The figure's head is made of two thin ABS halves, front and back, butted along an upright seam over the top. We want a raised red band over the head, and it should also tie the halves together there.

Datum: the head's centre, on the seam plane. The top of the head is 115 mm above it at the seam. Ahead, it is 111 mm up at 25, 102 at 50 and 87 at 68. Behind, it is 111 at 28, 99 at 56 and 82 at 79. Across, the head is 228 mm wide at the seam and nearly elliptical. The face window's upper edge is 59 mm above the datum; stay at least 10 mm above it. The ear housings begin about 90 mm to each side.

Children pat and pull the head; allow 50 N across the seam. No fasteners may show, and no edge may scratch. Indoors. 100 a year.

The band must fit a double-curved dome closely enough to be bonded. Printing in PA12 gives that inner face directly and needs no tool for 100 pieces a year.

It is 104 mm wide and 148 mm long in plan, from 76 mm ahead of the seam to 72 mm behind, so both halves get nearly equal bond areas. Each is about 104 x 72 = 7,500 mm². A 50 N pull across the seam then shears the bond by less than 0.01 MPa.

The outer face stands 3 mm above the head. Less 0.15 mm for the adhesive, the band is 2.85 mm thick: visible as a raised strip, and stiff enough to hold the seam in line. Its upper edges are rounded by 2 mm, so hands slide over them.

Its sides run down to the bond line all round. If the band ended level at 77 mm above the datum, its square lower edges would stand up to 2.7 mm off the head under the four corners, where the head is only about 74.3 mm up, and could catch a nail or hair. The corners still stay 15 mm above the window.

At the forehead the surface falls away steeply, and the lower edge tapers at about 40°. Blunting it by 1.2 mm would leave it about 1.4 mm above the head, bond line included, and it could catch them too, so it isn't blunted. Printing rounds the tip slightly. The adhesive that squeezes out when the band is bonded fills this and the bond line; smooth it along the band's sides, front and back before it sets.

The part in CadQuery (millimetres):

```python
"""Crown. The raised strip over the head, which also straps its halves together.

The head's centre, the brief's datum, is at (0, HEAD_Y, HEAD_Z) here; the face looks toward -Y and z is up."""

import math
import cadquery as cq

GLUE = 0.15
HEAD_Y = 32
HEAD_Z = 1384
HEAD_ROWS = [(-112, 14, -12, 16, 2), (-108, 33, -31, 35, 2), (-97, 59, -57, 60, 2), (-79, 82, -81, 82, 2), (-56, 100, -99, 99, 2), (-28, 111, -111, 111, 2.1),
             (0, 114, -115, 115, 2.1), (25, 112, -112, 111, 2.1), (50, 107, -108, 102, 2.25), (68, 102, -103, 87, 2.6), (82, 95, -95, 72, 3),
             (94, 84, -85, 60, 3.2), (104, 66, -74, 48, 3.2)]
CROWN_W, CROWN_RISE, CROWN_FOOT_Z, CROWN_BACK, CROWN_BLEND = 104, 3, 1455, 72, 2


def even(rows, count):
    """Rows at even steps, on curves that pass through the given ones and never overshoot them."""
    steps = [math.hypot(b[0] - a[0], max(abs(v - u) for u, v in zip(a[1:4], b[1:4]))) for a, b in zip(rows, rows[1:])]
    rates = [[(v - u) / h for u, v in zip(a, b)] for a, b, h in zip(rows, rows[1:], steps)]
    slopes = [rates[0], *([2 * p * q / (p + q) if p * q > 0 else 0 for p, q in zip(a, b)] for a, b in zip(rates, rates[1:])), rates[-1]]
    out = []
    for i in range(count):
        s, k = i * sum(steps) / (count - 1), 0
        while k < len(steps) - 1 and s > steps[k]:
            s, k = s - steps[k], k + 1
        t, h = s / steps[k], steps[k]
        out.append([(1 + 2 * t) * (1 - t) ** 2 * a + t * (1 - t) ** 2 * h * p + t * t * (3 - 2 * t) * b + t * t * (t - 1) * h * q
                    for a, b, p, q in zip(rows[k], rows[k + 1], slopes[k], slopes[k + 1])])
    return out


def oval(half_width, depth, fullness, steps, turn):
    """Points round an oval: fullness 2 is an ellipse, 3 is squarer."""
    points = []
    for k in range(steps + 1):
        c, s = math.cos(math.radians(turn * k / steps)), math.sin(math.radians(turn * k / steps))
        reach = (abs(c) ** fullness + abs(s) ** fullness) ** (-1 / fullness)
        points.append((half_width * c * reach, depth * s * reach))
    return points


def full_section(plane, half_width, depth, fullness, start=0):
    """A closed section."""
    points = [plane.toWorldCoords(p) for p in oval(half_width, depth, fullness, 24, 360)[:-1]]
    points = points[-start:] + points[:-start]
    return cq.Wire.assembleEdges([cq.Edge.makeSpline(points, periodic=True, parameters=list(range(25)))])


def head_body(wall=0.0):
    rows = even(HEAD_ROWS, 26)
    sections = []
    for k, (ahead, half, z0, z1, n) in enumerate(rows):
        a, b = rows[max(k - 1, 0)], rows[min(k + 1, len(rows) - 1)]
        side, low, high = (math.atan2(way * (b[i] - a[i]), b[0] - a[0]) for i, way in ((1, 1), (2, -1), (3, 1)))
        z0, z1 = (z - way * wall * (1 - math.sin(side) * math.sin(slope)) / math.cos(slope) for z, way, slope in ((z0, -1, low), (z1, 1, high)))
        plane = cq.Plane((0, HEAD_Y - ahead - wall * math.sin(side), HEAD_Z + (z0 + z1) / 2), (1, 0, 0), (0, -1, 0))
        corner = (half * 2 ** (0.5 - 1 / n) - wall * math.cos(side)) / (half - wall * math.cos(side))  # the wall stays even in the corners
        sections.append(full_section(plane, half - wall * math.cos(side), (z1 - z0) / 2, 1 / (0.5 - math.log2(corner)), 3))
    return cq.Workplane(obj=cq.Solid.makeLoft(sections))


crown = (
    cq.Workplane("XY", origin=(0, HEAD_Y - 2, CROWN_FOOT_Z))  # starts inside the head, so that the sides reach down to it all round
    .rect(CROWN_W, 2 * CROWN_BACK + 4)
    .extrude(CROWN_W)
    .edges("|Z").fillet(6)
    .intersect(head_body(-CROWN_RISE))
    .faces("%BSPLINE").edges().fillet(CROWN_BLEND)
    .cut(head_body(-GLUE))
)

result = crown
```
